Tools for our beach cleaner hang on a welded coupling, and the tool itself bolts to the coupling's back. Design that back, 60 a year.

It joins two upright cheeks whose inner faces are 420 mm apart. Heights are from the underside of the tool's flat head, which is 440 mm wide and 157 mm high. It is folded at top and bottom, so its face is flat only between heights 13 and 144. The head has four M12 bolts, 148 mm to either side of the middle, at heights 43 and 117. On the front, two 8 mm wide heels of the machine's bracket press at 197 to 205 mm from the middle, between heights 5 and 30, with 5.1 kN each. From height 42 up, the bracket's edges stand 3 mm further forward. The locking bar's surface is 36 mm ahead of the head's face.

With wet seaweed on the tips, the tool pulls on the bolts with a moment of 1,460 N m. Everything is dragged through salt water.

A flat plate fills the gap between the cheeks and gives the tool a plain face to bolt to. It is laser-cut S355, 420 × 157 × 10, the full height of the tool's head.

The upper bolts pull hardest. If the head pivots on the lower edge of its flat, at height 13, each carries 1,460 × 0.104 / (2 × (0.104² + 0.030²)) = 6.5 kN. They sit 62 mm in from the cheeks, so the plate has to be stiff there: at 5 mm it would bend eight times as much.

The heels press within 13 mm of the cheeks, so their force goes almost straight into the welds. But they stand only 5 mm from the cheeks, and a tool can slide that far. So the main weld is on the back, over the full height. The head lies over the joints there, so the plate's rear side edges are first ground to a 6 mm bevel at 45°, and the weld that fills it is ground flush. On square edges the bead would stand proud and hold the head off. In the front corners a fillet of at most 3 mm starts at height 45, clear of the heels and of the bracket's edges above them. Behind the locking bar, 26 mm stays free. The four holes are 13.5 mm, for some play when a tool is bolted on. The plate is galvanised with the coupling after welding.

The part in OpenSCAD (millimetres):

```openscad
// Coupling plate. z is the height above the ground, with the head's underside at 335; y points forward from the face that the tool bolts to.

$fn = 96;

SIDES = [1, -1]; // right, left
CLEAR_12 = 13.5; // clearance hole
CHEEK_X = 210;
COUPLING_T = 10;
WELD_BEVEL = 6; // on the rear side edges; the weld to the cheeks fills it and is ground flush
HEAD_BOTTOM = 335;
HEAD_TOP = 492;
HEAD_BOLTS = [for (side = SIDES, z = [378, 452]) [side * 148, z]];
eps = 0.01;

// The plate from above, with its beveled rear edges
module outline() {
    polygon([
        [-CHEEK_X + WELD_BEVEL, 0],
        [CHEEK_X - WELD_BEVEL, 0],
        [CHEEK_X, WELD_BEVEL],
        [CHEEK_X, COUPLING_T],
        [-CHEEK_X, COUPLING_T],
        [-CHEEK_X, WELD_BEVEL]
    ]);
}

difference() {
    translate([0, 0, HEAD_BOTTOM])
        linear_extrude(height = HEAD_TOP - HEAD_BOTTOM)
            outline();

    for (p = HEAD_BOLTS)
        translate([p[0], -eps, p[1]])
            rotate([-90, 0, 0])
                cylinder(d = CLEAR_12, h = COUPLING_T + 2 * eps);
}
```
